This part passes drive to a spindle and ends its half turn precisely. Heights are from the housing's underside, on the turning axis.

- Above: an aluminium spindle with a rectangular tenon, 11.03 x 14.03 with corners of 2 mm radius, ending at height 11, with an M5 thread up its middle. A bearing's inner ring faces down at 16; shims of about 1 mm go between.
- Below: a driving tang, 8 wide on a 12 mm shaft, with its shoulder at -2 and its top at 3. It may not push along the axis.
- Stops: two M5 studs at height 13, 13 mm to each side of the axis. Their tips lie 4 mm in front of it. At either end of the turn, the tenon's 14.03 mm and the tang's 8 mm run front to back.
- Room: 35 mm in diameter from 2.5 up, and 21.2 mm below that.
- Loads: 4.4 N m of drive, and blows of about 9 N m from the spindle.
- No play is allowed between spindle and stop. 300 a year.

The spindle's blow must reach the studs without play, so the dog is a press fit on the tenon. Its 11 x 14 mm socket is 4 mm deep and 0.03 under the tenon's size, and an M5 screw from below holds it on.

I turn and mill it from 16MnCr5, with 0.1 mm left on the socket's walls, then case-harden it and grind the faces that meet the studs. The socket is hard-milled to size last, because hardening can move it by as much as the press fit's 0.03 mm. The hub is 20 mm in diameter and 16 high, from -1 to 15, which leaves 1 mm for shims.

One arm, 8 wide and 6 high, reaches 16.5 mm, inside the 17.5 mm radius of the room. A 9 N m blow is 692 N at the stud; 3.8 mm out from the hub, that bends the arm's root at about 41 MPa.

The slot underneath is 8.1 wide and 5 deep, so the tang keeps 1 mm of axial room. Its small play doesn't matter, because the studs stop the dog itself.

CAD program (CadQuery, mm):

```python
"""Stop dog. Takes the driving tang, is pressed onto the spindle's tenon and meets the two studs.

Drawn from its own underside, which lies at height -1 from the housing's.
"""

import math

import cadquery as cq

LEAD_IN = 0.3
TANG_EDGE = 0.4
TENON = (11, 14)
TENON_CORNER = 2
DOG_H = 16
DOG_HUB = 20
DOG_REACH = 16.5
DOG_ARM_W = 8
DOG_ARM_H = 6
DOG_FILLET = 2
DOG_SLOT, DOG_SLOT_DEPTH, DOG_SOCKET_DEPTH = 8.1, 5, 4
DOG_HOLE, DOG_POCKET, DOG_POCKET_DEPTH = 5.5, 9, 10  # for an M5 screw


def flared_slot(width, depth, edge):
    """The corners of a slot that rises from 0, with a chamfered mouth."""
    half = [(width / 2 + edge, 0), (width / 2, edge), (width / 2, depth)]
    return half + [(-x, z) for x, z in reversed(half)]


arm_end = math.sqrt(DOG_REACH**2 - (DOG_ARM_W / 2) ** 2)
arm = (
    cq.Workplane("XY", origin=(0, 0, DOG_H - DOG_ARM_H))
    .moveTo(0, -DOG_ARM_W / 2)
    .lineTo(arm_end, -DOG_ARM_W / 2)
    .threePointArc((DOG_REACH, 0), (arm_end, DOG_ARM_W / 2))
    .lineTo(0, DOG_ARM_W / 2)
    .close()
    .extrude(DOG_ARM_H)
)
head = (
    cq.Workplane("XY", origin=(0, 0, DOG_H - DOG_ARM_H))
    .circle(DOG_HUB / 2)
    .extrude(DOG_ARM_H)
    .union(arm)
    .edges("|Z")
    .edges("<X")
    .fillet(DOG_FILLET)
)
socket = (
    cq.Workplane("XY", origin=(0, 0, DOG_H - DOG_SOCKET_DEPTH))
    .rect(*TENON)
    .extrude(DOG_SOCKET_DEPTH)
    .edges("|Z")
    .fillet(TENON_CORNER)
)
slot = (
    cq.Workplane("YZ")
    .polyline(flared_slot(DOG_SLOT, DOG_SLOT_DEPTH, TANG_EDGE))
    .close()
    .extrude(DOG_HUB, both=True)
)

dog = (
    cq.Workplane("XY")
    .circle(DOG_HUB / 2)
    .extrude(DOG_H - DOG_ARM_H)
    .union(head)
    .cut(socket)
    .faces(">Z")
    .edges(
        cq.selectors.BoxSelector(
            (-TENON[0] / 2 - 1, -TENON[1] / 2 - 1, DOG_H - 1),
            (TENON[0] / 2 + 1, TENON[1] / 2 + 1, DOG_H + 1),
            boundingbox=True,
        )
    )
    .chamfer(LEAD_IN)
    .cut(slot)
    .copyWorkplane(cq.Workplane("YX"))
    .cboreHole(DOG_HOLE, DOG_POCKET, DOG_POCKET_DEPTH, DOG_H)
)

result = dog
```
